Sliding body of a tool magazine, 300 a year, oily.

Datum: disc axis, lower joint face; mm right, back, up.

- Bearing housing below: 70 spigot, four M6 on 86, from 45°.
- Reducer flange, 70 up: 70 spigot, four M5 on 82, from 22.5°. A 55 coupling turns between; its clamp screws, 18.5 left, 7 and 56 up, need a key from the front.
- Four rail blocks, 44 high, face 88 back: centres 74 and 154 right, 52 and 192 up; M5 on 36 x 32.
- Drive lug, same plane: M6 at 31 and 47 right, 120 and 155 up; 6 mm dowels at 39 right, 106 and 142 up.
- Cable bracket, 216 up: M5 at 80 and 124 right, 81.5 back.
- Motor shield: 98 inside, M5 at 40 and 60 up.

The left end passes a 132 window. Loads: 24 kg of tools, 12 N m tilt, 45 N m torque, 560 N at the lug.

The disc hangs well ahead of the rail blocks, so the part is a bracket: a round nose, an upright back wall and a deck between them. I cast it in A356 in sand, as ribs come almost free that way and a core hollows the nose, and relieve it before milling.

The nose is 96 mm across round the 70 mm bore, which leaves about 13 mm for the screws. The bore is cut through in one pass, so that reducer and bearings share one axis. The deck is 14 mm thick and rounds the nose at 60 mm radius: 120 mm, which passes the window. Three 12 mm ribs tie it to the 16 mm wall and stand between the rows of block screws.

On the back, a milled ledge 3 mm proud starts 74 mm up. It lies on top of both lower blocks and squares the carriage. Two side holes admit the coupling's key.

The part in build123d (millimetres):

```python
"""Carriage. The origin lies on the disc's axis, 170 below the lower joint face; x right, y back, z up."""

import math
from build123d import *

HOOD_D = 324
BACK = HOOD_D / 2
DRAFT, CAST_R, CAST_STOCK = 2, 4, 3  # draft in degrees, halved on the uprights; fillets; machining stock
RAIL_Y = 118
RAIL_ZS = (222, 362)
BLOCK_W = 44
BLOCK_H = 30
BLOCK_HOLES = (36, 32)
BLOCK_XS = (74, 154)  # a key passes the carriage's nose to the first row of screws
CYLINDER_Z = 283
LUG_X = 30
LUG_FOOT_XS = (-5, 23)
LUG_SCREW_SPAN, LUG_SCREW_UPS, LUG_DOWEL_UPS = 16, (7, 42), (-7, 29)  # the dowels take the blow of the stops
CARRIAGE_Y, CARRIAGE_WALL = RAIL_Y - BLOCK_H, 16  # its machined back; upright wall at the foot
CARRIAGE_LEFT, CARRIAGE_RIGHT, CARRIAGE_TOP = 20, 190, 386
DATUM_Z, DATUM_W, DATUM_H = RAIL_ZS[0] + BLOCK_W / 2, 12, 3  # ledge on its back, which lies on the reference sides of both lower blocks
DECK_Z, DECK_T, DECK_R, DECK_SLANT = 182, 14, 60, 25  # round the nose; its front edge slants back to the right, by so many degrees
RIB_XS, RIB_T, RIB_TOP, WEB_TOP = (BLOCK_XS[0], sum(BLOCK_XS) / 2, BLOCK_XS[1]), 12, 285, 232  # the ribs stand between the rows of screws
NOSE_D, NOSE_FOOT_D, NOSE_LOW, NOSE_TOP = 96, 106, 170, 240
NOSE_FLATS, NOSE_PAD_W, KEY_HOLE_D = 98, 16, 10  # pads for the motor shield; way in to the coupling's upper screw
KEY_SPOT_D, KEY_SPOT_Y, KEY_SPOT_DOWN = 14, -45, 1  # seat of the plug on the way in to its lower screw
NOSE_BORE = 70
NOSE_CHAMFER = 0.5
NOSE_CORE_D = NOSE_BORE - 2 * CAST_STOCK
SCREW_GRIP = 11  # wall left under the heads of the block and lug screws
SHIELD_LOW = 202
SHIELD_SCREW_UPS = (8, 28)
MOUNT_CIRCLE, MOUNT_ANGLE = 82, 22.5  # its screws stand beside the motor plate, so that a straight key reaches them
KEY_PLUG_D = 8
COUPLING_L = 69
COUPLING_Z = 167
CLAMP_SCREW_OFF, CLAMP_SCREW_IN = 18.5, 10  # coupling's screws from its axis and its ends
HOUSING_CIRCLE = 86
DOWEL_L = 16
CHAIN_PITCH = 26
CHAIN_X, CHAIN_LINKS = 138, (4, 1)  # middle of the bend; straight links of the fixed and the moving run
FIXED_END_X, MOVING_END_X = (CHAIN_X - (n + 0.5) * CHAIN_PITCH for n in CHAIN_LINKS)
CARRIER_X = MOVING_END_X + 3
CARRIER_SCREWS = 44
CARRIER_SCREW_Y = CARRIAGE_Y - 6.5
PITCH = {3: 0.5, 4: 0.7, 5: 0.8, 6: 1, 8: 1.25, 10: 1.5, 12: 1.75}
CORE = {4: 3.3, 5: 4.2, 6: 5, 8: 6.8, 10: 8.5, 12: 10.2}
CLEAR = {3: 3.4, 4: 4.5, 5: 5.5, 6: 6.6, 8: 9}
SINK_D = 11  # counterbore for M5 and M6 cap screws
REAM_STOCK, REAM_SPARE = 0.2, 0.6
UP, DOWN = (Align.CENTER, Align.CENTER, Align.MIN), (Align.CENTER, Align.CENTER, Align.MAX)
RIGHT = (1, 0, 0)
FRONT = (0, -1, 0)
REAR = (0, 1, 0)
BELOW = (0, 0, -1)
CUT = Mode.SUBTRACT


def polar(r, angle):
    return r * math.cos(math.radians(angle)), r * math.sin(math.radians(angle))


def circle(d, count, start=0):
    return [polar(d / 2, start + 360 * k / count) for k in range(count)]


def pair(span):
    return -span / 2, span / 2


def at(point, way):
    """A place whose z points the given way."""
    return Location(Plane(origin=point, z_dir=way, x_dir=REAR if way[0] else RIGHT))


def block(xs, ys, zs, mode=Mode.ADD):
    with Locations([tuple(sum(span) / 2 for span in (xs, ys, zs))]):
        Box(*(abs(b - a) for a, b in (xs, ys, zs)), mode=mode)


def patch(us, vs, r=0, mode=Mode.ADD):
    """A rectangle between its edges, with round corners if r is given."""
    with Locations((sum(us) / 2, sum(vs) / 2)):
        if r:
            RectangleRounded(us[1] - us[0], vs[1] - vs[0], r, mode=mode)
        else:
            Rectangle(us[1] - us[0], vs[1] - vs[0], mode=mode)


def drilled(d, depth):
    Cylinder(d / 2, depth, align=DOWN, mode=CUT)


def tapped(d, depth):
    """A blind thread; the tap drill goes three pitches deeper."""
    drilled(d, depth)
    drilled(CORE[d], depth + 3 * PITCH[d])


def reamed(d, depth):
    """A blind fit; the drill goes a little deeper."""
    drilled(d, depth)
    drilled(d - REAM_STOCK, depth + REAM_SPARE)


def corners_at(sketch, *points):
    return [v for v in sketch.vertices() if any(math.dist((v.X, v.Y), p) < 0.01 for p in points)]


BLOCK_SCREWS = [(x + dx, z + dz) for z in RAIL_ZS for x in BLOCK_XS for dx in pair(BLOCK_HOLES[0]) for dz in pair(BLOCK_HOLES[1])]
LUG_MIDDLE = LUG_X + sum(LUG_FOOT_XS) / 2
LUG_SCREWS, LUG_DOWELS = [(LUG_MIDDLE + x, CYLINDER_Z + up) for up in LUG_SCREW_UPS for x in pair(LUG_SCREW_SPAN)], [(LUG_MIDDLE, CYLINDER_Z + up) for up in LUG_DOWEL_UPS]
NOSE_PLUG_SEAT = at((-CLAMP_SCREW_OFF, KEY_SPOT_Y, COUPLING_Z + CLAMP_SCREW_IN), FRONT)
MOUNT_SCREWS = circle(MOUNT_CIRCLE, 4, MOUNT_ANGLE)
CARRIER_SCREW_XS = [CARRIER_X + x for x in pair(CARRIER_SCREWS)]


def carriage_wall(xs, ys, top):
    """An upright of the carriage, with draft."""
    with BuildPart() as wall:
        with BuildSketch(Plane.XY.offset(DECK_Z + DECK_T)):
            patch(xs, ys)
        extrude(amount=top - DECK_Z - DECK_T, taper=DRAFT / 2)
    return wall.part


def deck_edge(x):
    """y of the deck's slanting front edge."""
    return x * math.tan(math.radians(DECK_SLANT)) - DECK_R / math.cos(math.radians(DECK_SLANT))


def carriage_rib(x):
    toe, wall_y = deck_edge(x) + RIB_T, CARRIAGE_Y - CARRIAGE_WALL / 2
    with BuildPart() as rib:
        add(carriage_wall((x - RIB_T / 2, x + RIB_T / 2), (toe, wall_y), RIB_TOP))
        with BuildSketch(Plane.YZ.offset(x)):
            Polygon((toe, DECK_Z + DECK_T + RIB_T), (wall_y - RIB_T, RIB_TOP), (toe, RIB_TOP), align=None)
        extrude(amount=RIB_T, both=True, mode=CUT)
    return rib.part


def upright_corners(solid):
    """The inside corners that run upward: metal lies round most of each."""
    return [edge for edge in solid.edges() if abs((edge % 0.5).Z) > 0.95 and sum(solid.is_inside(edge @ 0.5 + Vector(p)) for p in circle(1, 12, 10)) > 7]


def carriage_pattern():
    """Nose, back wall, web and ribs on a deck, under which the mould parts; with stock on the back, the wall's top and both ends of the nose."""
    deck_top, ledge, rough = DECK_Z + DECK_T, CAST_R + 1.5, CARRIAGE_Y + 2 * CAST_STOCK
    left, right, back = CARRIAGE_LEFT - ledge, CARRIAGE_RIGHT + ledge, rough + 3 * ledge
    with BuildPart() as pattern:
        with BuildSketch(Plane.XY.offset(deck_top).rotated((0, 0, 90))):
            Circle(NOSE_D / 2)
        extrude(amount=NOSE_TOP + CAST_STOCK - deck_top, taper=DRAFT / 2)
        add(carriage_wall(pair(NOSE_PAD_W), pair(NOSE_FLATS + 2 * CAST_STOCK), NOSE_TOP + CAST_STOCK))
        add(carriage_wall((CARRIAGE_LEFT, CARRIAGE_RIGHT), (CARRIAGE_Y - CARRIAGE_WALL, rough + ledge), CARRIAGE_TOP + CAST_STOCK))
        add(carriage_wall((CARRIAGE_LEFT, CARRIAGE_LEFT + RIB_T), (0, CARRIAGE_Y), WEB_TOP))
        for x in RIB_XS:
            add(carriage_rib(x))
        fillet(upright_corners(pattern.solid()), CAST_R)
        with BuildSketch(Plane.XY.offset(DECK_Z)) as deck:
            Polygon(polar(DECK_R, DECK_SLANT - 90), (right, deck_edge(right)), (right, back), (left, back), (left, 0), align=None)
            Circle(DECK_R)
            fillet(corners_at(deck, (right, deck_edge(right)), (left, math.sqrt(DECK_R ** 2 - left ** 2))), 2 * CAST_R)
        extrude(amount=DECK_T, taper=DRAFT)
        top = max((face for face in pattern.faces().filter_by(Plane.XY) if abs(face.center().Z - deck_top) < 0.01), key=lambda face: face.area)
        fillet(top.inner_wires()[0].edges(), CAST_R - 1)
        with BuildSketch(Plane.XY.offset(DECK_Z)):
            Circle(NOSE_FOOT_D / 2)
        extrude(amount=NOSE_LOW - CAST_STOCK - DECK_Z, taper=DRAFT)
        fillet(pattern.faces().filter_by(Plane.XY).sort_by(Axis.Z)[1].inner_wires()[0].edges(), CAST_R)
        split(bisect_by=Plane((0, rough, DECK_Z), z_dir=(0, *polar(1, DRAFT / 2))), keep=Keep.BOTTOM)
    return pattern.part


def nose_core():
    """The cored room for the coupling, with stock for boring."""
    with BuildPart() as core:
        with Locations((0, 0, NOSE_LOW - CAST_STOCK)):
            Cylinder(NOSE_CORE_D / 2, NOSE_TOP - NOSE_LOW + 2 * CAST_STOCK, align=UP)
    return core.part


with BuildPart() as carriage:
    add(carriage_pattern())
    add(nose_core(), mode=CUT)
    # milled faces: ledge, foot and wall's top; back; top of the nose; flats for the motor shield
    block(pair(4 * CARRIAGE_RIGHT), (-BACK, CARRIAGE_Y + DATUM_H), (NOSE_LOW, CARRIAGE_TOP), Mode.INTERSECT)
    for zs in ((NOSE_LOW, DATUM_Z), (DATUM_Z + DATUM_W, CARRIAGE_TOP)):
        block(pair(4 * CARRIAGE_RIGHT), (CARRIAGE_Y, BACK), zs, CUT)
    with Locations((0, 0, NOSE_TOP + CAST_STOCK)):
        drilled(2 * DECK_R, CAST_STOCK)
    for side in (-1, 1):
        block(pair(NOSE_PAD_W + 2 * CAST_R), (side * NOSE_FLATS / 2, side * DECK_R), (SHIELD_LOW - 1, NOSE_TOP), CUT)
    with Locations(at((0, 0, NOSE_LOW), BELOW)):  # bored through in one pass
        drilled(NOSE_BORE, NOSE_TOP - NOSE_LOW)
    chamfer([edge for edge in carriage.edges().filter_by(GeomType.CIRCLE) if abs(2 * edge.radius - NOSE_BORE) < 0.01], NOSE_CHAMFER)
    with Locations([(*p, NOSE_TOP) for p in MOUNT_SCREWS] + [(x, CARRIER_SCREW_Y, CARRIAGE_TOP) for x in CARRIER_SCREW_XS]):
        tapped(5, 14)
    with Locations([at((*p, NOSE_LOW), BELOW) for p in circle(HOUSING_CIRCLE, 4, 45)]):
        tapped(6, 14)
    with Locations([at((0, side * NOSE_FLATS / 2, SHIELD_LOW + up), (0, side, 0)) for side in (-1, 1) for up in SHIELD_SCREW_UPS]):
        drilled(5, NOSE_FLATS / 2)  # M5 through the wall
    with Locations(at((-CLAMP_SCREW_OFF, -NOSE_D / 2, COUPLING_Z + COUPLING_L - CLAMP_SCREW_IN), FRONT)):
        drilled(KEY_HOLE_D, NOSE_D / 2)
    with Locations(NOSE_PLUG_SEAT):
        drilled(KEY_PLUG_D, NOSE_D / 2)
        with Locations((0, -KEY_SPOT_DOWN)):
            Cylinder(KEY_SPOT_D / 2, DECK_R, align=UP, mode=CUT)
    with Locations([at((x, CARRIAGE_Y, z), REAR) for x, z in LUG_DOWELS]):
        reamed(6, DOWEL_L / 2 + 0.5)
    for d, places in ((5, BLOCK_SCREWS), (6, LUG_SCREWS)):
        with Locations([at((x, CARRIAGE_Y - CARRIAGE_WALL, z), FRONT) for x, z in places]):
            drilled(CLEAR[d], CARRIAGE_WALL)
            drilled(SINK_D, CARRIAGE_WALL - SCREW_GRIP)

result = carriage.part
```
